Please design the middle housing of a servo motor. It grips the stator stack, passes its heat to the air and joins two end shields. Take z = 0 at the front joint face; the rear joint face is at -75.5.

The steel stack is 107 across and lies from z = 2.5 to -81.5. A notch in its rim at +y, 4.5 wide and 1.5 deep, needs a 4 mm pin at z = -70.5 to clock it. The stack may get hot but must not come loose below 180 °C, and it reacts 35 Nm.

Each shield offers a recess 112 across and 6.5 deep, and four M6 tie screws at (28.5, -56.3) and its quarter turns. A 3 mm dowel at (10, 58.5) clocks each joint: the front one sits tight in its shield, the rear one must sit tight in this housing and enters a free hole in its shield. M8 mounting screws and their driver pass outside, at (±46, ±46). Stay within 126 square. Splashes must stay out. Yearly need: 10,000.

One section runs the whole length, so the shell is an extrusion in 6063-T6, sawn, turned at both ends and painted. The section brings the 7 mm channels for the tie screws with it. Its corners are cut back with a 7 mm radius round each M8 screw, which leaves 14 mm for head and driver and a wall of 4.6 over the stack.

The bore is 106.775, give or take 0.015, which is a shrink of 0.2 to 0.25 on stacks of 106.99 to 107.01. Each stack is gauged first; for one outside these sizes the bore is turned larger or smaller by as much. At 180 °C it opens by 106.8 x 23e-6 x 160 = 0.39 mm, so the shell slides on. With both parts hot the grip fades by 0.0012 mm per kelvin, so at 180 °C 160 x 0.0012 = 0.19 mm of it is gone; the least shrink, 0.2, lasts to about 190 °C. A plain 106.8 without limits wouldn't do: it has 0.01 left at 180 °C, less than bore and stack vary, and a bore 0.035 too wide lets go near 160 °C. A shoulder at z = 2.5 stops the stack, and a reamed hole holds the clocking pin.

A lip 6 long at each end centres the shields. It is turned to 111.7 across, since the shell swells on the stack by up to 0.25: the lip grows to 111.95 at most, where one of 111.8 would grow to 112.05 and not enter its recess. Its groove is turned to 109.6 at the root and swells too, so it squeezes a 1.5 mm O-ring to between 1.08 and 1.2.

The model, in build123d:

```python
"""Stator shell. Extruded shell, shrunk onto the stack; z = 0 is its front joint face."""

from math import radians, tan
from build123d import *

BODY = 125
LOBE = 78
RELIEF_R = 7
LOBE_R = 2.5
SEAM_1 = 37.5
SEAM_2 = 113
SHELL_L = SEAM_2 - SEAM_1
REGISTER = 112
LIP_L = 6
LIP, SHELL_LIP = REGISTER - 0.1, REGISTER - 0.3  # the shell swells on the stack, by up to 0.25
GROOVE_ROOT = 109.6  # it swells too
GROOVE_W = 2
GROOVE_AT = 3
LEAD_IN = 0.5
DOWEL_AT = (10, 58.5)
DOWEL = 3
DOWEL_HOLE_L = 6
DOWEL_ROOM = 3.2
PIN_FIT = 0.03
TIE_AT = (28.5, -56.3)
STATOR = 107
STACK_AT = 35
SHRINK = 0.225  # 0.2 to 0.25, with the bore held within 0.015 and the stack within 0.01; the shell goes on at 180 C, which its temper and paint bear
LOCK_PIN = 4
LOCK_PIN_L = 10
LOCK_PIN_AT = 108
SHELL_BORE, SHELL_CHANNEL = 105, 7  # as extruded; the channels pass the M6 tie screws, ISO 273 coarse


def pinwheel(at):
    """The same place in each of the four lobes."""
    x, y = at
    return [(x, y), (-y, x), (-x, -y), (y, -x)]


def half_section(*loop):
    """A section (r, z) to revolve about Z."""
    with BuildSketch(Plane.XZ) as section:
        Polygon(*loop, align=None)
    return section.sketch


def slope(length, angle):
    return length * tan(radians(angle))


def facing(z, points, way=1):
    """Places on a face at height z that looks up (1) or down (-1)."""
    return [Location((x, y, z), (0 if way > 0 else 180, 0, 0)) for x, y in points]


def dowel_hole(z, way):
    """Drilled free in a face at z that looks forward (1); reamed tight, with the drilled room under it, in one that looks back (-1)."""
    reamed, depth = (DOWEL - PIN_FIT) / 2, DOWEL_HOLE_L + 1
    r = DOWEL_ROOM / 2 if way > 0 else DOWEL / 2 - 0.1
    mouth = [(r, 0)] if way > 0 else [(reamed, 0), (reamed, -DOWEL_HOLE_L), (r, -DOWEL_HOLE_L)]
    section = half_section((0, 0), *mouth, (r, -depth), (0, -depth - slope(r, 31)))
    return facing(z, [DOWEL_AT], way)[0] * revolve(section, Axis.Z, mode=Mode.PRIVATE)


def lobed_outline(across=BODY):
    """The body's section: four lobes between reliefs for the mounting screws."""
    with BuildSketch() as outline:
        Rectangle(across, LOBE)
        Rectangle(LOBE, across)
        fillet([v for v in outline.vertices() if abs(abs(v.X) - abs(v.Y)) < 0.01], RELIEF_R)
        fillet([v for v in outline.vertices() if max(abs(v.X), abs(v.Y)) > across / 2 - 0.01], LOBE_R)
    return outline.sketch


def lip_section(z, way, bore, lip=LIP):
    """A centring lip with its O-ring groove, standing on a face at z."""
    r, root, a, b = lip / 2, GROOVE_ROOT / 2, GROOVE_AT - GROOVE_W / 2, GROOVE_AT + GROOVE_W / 2
    loop = [(bore[0] / 2, 0), (r, 0), (r, a), (root, a), (root, b), (r, b), (r, LIP_L - LEAD_IN), (r - LEAD_IN, LIP_L), (bore[1] / 2, LIP_L)]
    return half_section(*[(x, z + way * h) for x, h in loop])


def shell_outline():
    """The extruded section; it has a channel in both corners of each lobe."""
    with BuildSketch() as outline:
        add(lobed_outline())
        Circle(SHELL_BORE / 2, mode=Mode.SUBTRACT)
        with Locations(*pinwheel(TIE_AT), *pinwheel((-TIE_AT[0], TIE_AT[1]))):
            Circle(SHELL_CHANNEL / 2, mode=Mode.SUBTRACT)
    return outline.sketch


bore, shoulder, end = (STATOR - SHRINK) / 2, SEAM_1 - STACK_AT, -SHELL_L - LIP_L
with BuildPart() as shell:
    extrude(shell_outline(), amount=-SHELL_L)
    revolve(lip_section(0, 1, (SHELL_BORE, SHELL_BORE), SHELL_LIP), Axis.Z)
    revolve(lip_section(-SHELL_L, -1, (SHELL_BORE, SHELL_BORE), SHELL_LIP), Axis.Z)
    revolve(half_section((0, shoulder), (bore, shoulder), (bore, end + LEAD_IN), (bore + LEAD_IN, end), (0, end)), Axis.Z, mode=Mode.SUBTRACT)
    add([dowel_hole(0, 1), dowel_hole(-SHELL_L, -1)], mode=Mode.SUBTRACT)
    with BuildSketch(Plane.XZ.offset(-BODY / 2)):
        with Locations((0, SEAM_1 - LOCK_PIN_AT)):
            Circle((LOCK_PIN - PIN_FIT) / 2)
    extrude(amount=LOCK_PIN_L, mode=Mode.SUBTRACT)

result = shell.part
```
